- Back and sides of an outdoor wall-hung electrical cabinet, and frame of its front opening. 400 a year.
- Datum, mm: x from the middle, y back from the shut doors' faces, z up from their lower edge.
- Anchors: four 3/8 in, at x ±381, z 75 and 837. Without transformers they carry 99 kg: 971 N, 243 each.
- Earth bar inside the back: six M10 carriage bolts at x −270, z 461 ±13, ±188 and ±214. Their 10 mm square necks must not turn; their 5 mm heads must clear the building.
- Roof skirts lap outside at x ±457, y 308. The floor fits inside at x ±454.5, y 305.5.
- A header 904 wide, y 3 to 23, starts at z 877. Its gutter empties at both ends and must drain down the sides.
- Doors' side returns: inner faces x ±458.25, back to y 19.
- Rails 870 long enter from the front.
- Fault force: 3 kN sideways on a wall, at z 262 or 660.

The back, sides and front flanges are one sheet, so no seam there can leak. It is 2.5 mm galvanised DX51D, pierced and embossed on the turret with shared tools, then folded six times.

- **Front edges:** each side turns in 20 mm, then forward 20 mm. With the door's edge outside it, this lip makes a channel that carries rain down past the opening.
- **Opening:** the lips stand 874 mm apart, so an 870 mm rail passes with 2 mm each side.
- **Top notches:** above z 877 the lips are cut away, or they would block the header's gutter. The flange left there still laps 8.75 mm behind each end of the header, for a weld.
- **Anchor points:** four embosses stand 6 mm proud, which leaves 1 mm behind the 5 mm bolt heads. Their holes are 11 mm.
- **Earth bolts:** 10.5 mm square holes hold the necks, so the nuts can be tightened from the front alone.

CAD program (build123d, mm):

```python
"""Wrapper. Here z is up from its own lower edge, which is z 6 in the brief; x and y are the brief's."""

from build123d import *

BODY_T = 2.5  # 12 gauge in the nearest stock sheet
BODY_R = 2 * BODY_T
WIDTH, HEIGHT, DEPTH = 914, 914, 305
WALL = WIDTH / 2
WALL_FOOT, WALL_H = 6, 900
STRIKE = 23  # front face of the front flanges
GUTTER, GUTTER_EDGE = 20, 3  # rain channel down each side of the opening
BACK = GUTTER_EDGE + DEPTH
ANCHOR_X, ANCHOR_Z, ANCHOR_HOLE = 762, 762, 11  # for 3/8 in wall anchors
EMBOSS_D, EMBOSS_H = 30, 6  # keep the earth studs' heads off the wall
HEADER_LIP = 877
FLOOR = 8
BUS_Z = (FLOOR + HEIGHT) / 2
EARTH_X = -270
EARTH_SQUARE = 10.5
EARTH_HOLE = 11
EARTH_PITCH = 26
GROUND_AT = 214
GROUND_LUG = dict(width=96, toe=39, heel=15, end=39, tang=6, height=36, ports=4, port=16, port_z=15, port_pitch=23, screw=12, screw_l=20,
                  hole=EARTH_HOLE, bolts=[(0, 0), (0, -EARTH_PITCH)])
GROUND_HOLES, STRAP_HOLES = [(x, GROUND_AT + y) for x, y in GROUND_LUG["bolts"]], [(0, EARTH_PITCH / 2)]
UP = (Align.CENTER, Align.CENTER, Align.MIN)


def bent(t, *points, r=None):
    """Section of sheet t thick that lies to the left of the path, with inside radius r."""
    r, path = r or t, [Vector(point) for point in points]
    left = [Vector(0, 0, 1).cross(b - a).normalized() for a, b in zip(path, path[1:])]
    turns = list(zip(left[:1] + left, left + left[-1:]))
    other = [p + (a + b) * t / (1 + a.dot(b)) for p, (a, b) in zip(path, turns)]
    with BuildSketch(mode=Mode.PRIVATE) as section:
        Polygon(*path, *other[::-1], align=None)
        for p, q, (a, b) in list(zip(path, other, turns))[1:-1]:
            for corner, radius in zip((p, q) if a.cross(b).Z < 0 else (q, p), (r, r + t)):
                fillet(section.vertices().sort_by_distance(corner)[0], radius)
    return section.sketch


def block(x, y, z):
    """A box between two limits on each axis."""
    low, high = Vector(*map(min, (x, y, z))), Vector(*map(max, (x, y, z)))
    return Pos(low) * Solid.make_box(*(high - low))


def both_ends(points):
    """Points above the earth bar's middle, then their mirror images below it."""
    return [(x, s * y) for s in (1, -1) for x, y in points]


def emboss(plane, d, h, t, hole):
    """Raises a pierced round boss with 45 degree walls from the sheet's face on this plane."""
    with BuildPart(mode=Mode.PRIVATE) as boss:
        Cone(d / 2 + h, d / 2, h, align=UP)
        fillet(boss.edges().sort_by(Axis.Z)[-1], t / 2)
    with BuildPart(mode=Mode.PRIVATE) as hollow:
        add(Pos(0, 0, -t) * boss.part)
        Cylinder(hole / 2, 2 * h)
    return plane * boss.part, plane * hollow.part


pierced = True

lip = WALL - GUTTER
side = [(lip, GUTTER_EDGE), (lip, STRIKE + BODY_T), (WALL - BODY_T, STRIKE + BODY_T), (WALL - BODY_T, BACK - BODY_T)]
with BuildPart() as wrapper:
    with BuildSketch():
        add(bent(BODY_T, *[(-x, y) for x, y in side], *side[::-1]))
    extrude(amount=WALL_H)
    notch = lip + BODY_R + BODY_T / 2  # the header's gutter runs out into the side gutters
    add(block((-notch, notch), (0, STRIKE + BODY_T), (HEADER_LIP - WALL_FOOT, WALL_H)), mode=Mode.SUBTRACT)
    for place in GridLocations(ANCHOR_X, ANCHOR_Z, 2, 2).local_locations if pierced else []:
        plane = Plane((place.position.X, BACK, WALL_H / 2 + place.position.Y), z_dir=(0, 1, 0))
        boss, hollow = emboss(plane, EMBOSS_D, EMBOSS_H, BODY_T, ANCHOR_HOLE)
        add(boss)
        add(hollow, mode=Mode.SUBTRACT)
    if pierced:
        with BuildSketch(Plane.XZ.offset(-BACK)):
            with Locations((EARTH_X, BUS_Z - WALL_FOOT)), Locations(*both_ends(GROUND_HOLES + STRAP_HOLES)):
                Rectangle(EARTH_SQUARE, EARTH_SQUARE)
        extrude(amount=BODY_T, mode=Mode.SUBTRACT)

result = wrapper.part
```
